The coil of a 24 V holding brake, 1,480 turns of 0.212 mm wire, needs a former that also carries its socket, 20,000 times a year. With z back from the magnet's pole face, it lies in a ring groove of 25 to 38 mm diameter, 17.8 mm deep, whose rim is open at the top over a width of 6 mm and a depth of 3.5 mm. The socket, 5 mm wide, must stand ahead of the pole face from z = -5.3 to -2.1 with its back 21.3 mm above the axis, while an armature and a plate, which must not be touched, fill the space up to 19.6 mm; coil and groove are potted together and reach 110 °C.

At 110 °C, next to a winding, I choose PBT with 30% glass in a flame-retardant grade. It is moulded, with two slides forming the winding's room.

The walls are about 0.8 mm. Between a 26.9 mm tube and 37.6 mm flanges they leave 5.35 x 15.8 mm, or 84 mm², of which the copper fills 52 mm². That works for a layered winding. The tube's corners are rounded 0.4 mm.

An arm as wide as the socket leaves the front flange through the open rim. It then turns forward and runs 5.7 mm to the socket's foot. It is 1.2 mm thick there and ends at 21.3 mm, so the armature and plate keep 0.5 mm. With the socket on the former, the coil can be wound, connected and tested before it goes into the iron.

CAD program (FreeCAD, mm):

```python
"""Brake spool. An arm leaves its front flange through the body's slot, where the coil's resin holds it, and carries the socket.

z runs back from the front flange's face, which lies 0.4 mm behind the pole face. Z_POLE, Z_SPOOL and the z in BRAKE_SOCKET_AT count from the motor's mounting face.
"""

import FreeCAD as App
import Part
from FreeCAD import Vector
from math import radians, tan

FORMER_R = 0.4  # in the inside corners; the edges of the bore have one wall more
Z_POLE = 82.8
COIL_GROOVE = (25, 38, 17.8)
SPOOL, SPOOL_WALL, SPOOL_DRAFT, SPOOL_ARM_T = (25.1, 37.6, 17.4), 0.8, 0.5, 1.2
SPOOL_TUBE = SPOOL[0] + 2 * SPOOL_WALL + 0.2
Z_SPOOL = Z_POLE + COIL_GROOVE[2] - SPOOL[2]
BRAKE_SOCKET = (5, 4, 3.2)
BRAKE_SOCKET_AT = (0, 23.3, 77.5)
SPOOL_REACH = BRAKE_SOCKET_AT[1] - BRAKE_SOCKET[1] / 2  # the spool's arm ends at the socket's back


def half_section(contour):
    """The face inside a closed turned contour."""
    points = [Vector(d / 2, 0, z) for d, z in contour]
    return Part.Face(Part.makePolygon(points + points[:1]))


def slope(depth, angle):
    """What a drafted wall adds to a diameter."""
    return 2 * depth * tan(radians(angle))


def rim(part, z, d):
    """The round edge at z whose diameter is nearest to d."""
    edges = [e for e in part.Edges if isinstance(e.Curve, Part.Circle)
             and abs(e.BoundBox.ZMin - z) < 0.01 and abs(e.BoundBox.ZMax - z) < 0.01]
    return min(edges, key=lambda edge: abs(2 * edge.Curve.Radius - d))


def rectangle(length, width, y, z):
    """A rectangular wire centred at x = 0 and y, at height z."""
    x, dy = length / 2, width / 2
    return Part.makePolygon([Vector(-x, y - dy, z), Vector(x, y - dy, z), Vector(x, y + dy, z),
                             Vector(-x, y + dy, z), Vector(-x, y - dy, z)])


bore, outside, width = SPOOL
spool = half_section([(bore + slope(width, SPOOL_DRAFT), 0), (outside, 0), (outside, SPOOL_WALL), (SPOOL_TUBE, SPOOL_WALL), (SPOOL_TUBE, width - SPOOL_WALL),
                      (outside, width - SPOOL_WALL), (outside, width), (bore, width)]).revolve(Vector(0, 0, 0), Vector(0, 0, 1), 360)
spool = spool.makeFillet(FORMER_R, [rim(spool, z, SPOOL_TUBE) for z in (SPOOL_WALL, width - SPOOL_WALL)])
spool = spool.makeFillet(FORMER_R + SPOOL_WALL, [rim(spool, z, bore) for z in (0, width)])

tab_length = SPOOL_REACH - outside / 2 + 1
tab = Part.makeBox(BRAKE_SOCKET[0], tab_length, SPOOL_WALL, Vector(-BRAKE_SOCKET[0] / 2, SPOOL_REACH - tab_length, 0))

arm_end = BRAKE_SOCKET_AT[2] - Z_SPOOL
arm_y = SPOOL_REACH - SPOOL_ARM_T / 2
narrowing = slope(-arm_end, SPOOL_DRAFT)
arm = Part.makeLoft([rectangle(BRAKE_SOCKET[0], SPOOL_ARM_T, arm_y, 0),
                     rectangle(BRAKE_SOCKET[0] - narrowing, SPOOL_ARM_T - narrowing, arm_y, arm_end)], True, True)
spool = spool.fuse(tab).removeSplitter().fuse(arm).removeSplitter()

# the inside corner between the flange's tab and the arm
corner = Vector(0, SPOOL_REACH - SPOOL_ARM_T, 0)
spool = spool.makeFillet(FORMER_R, [e for e in spool.Edges if e.CenterOfMass.distanceToPoint(corner) < 0.01])

result = spool
Part.show(result)
```
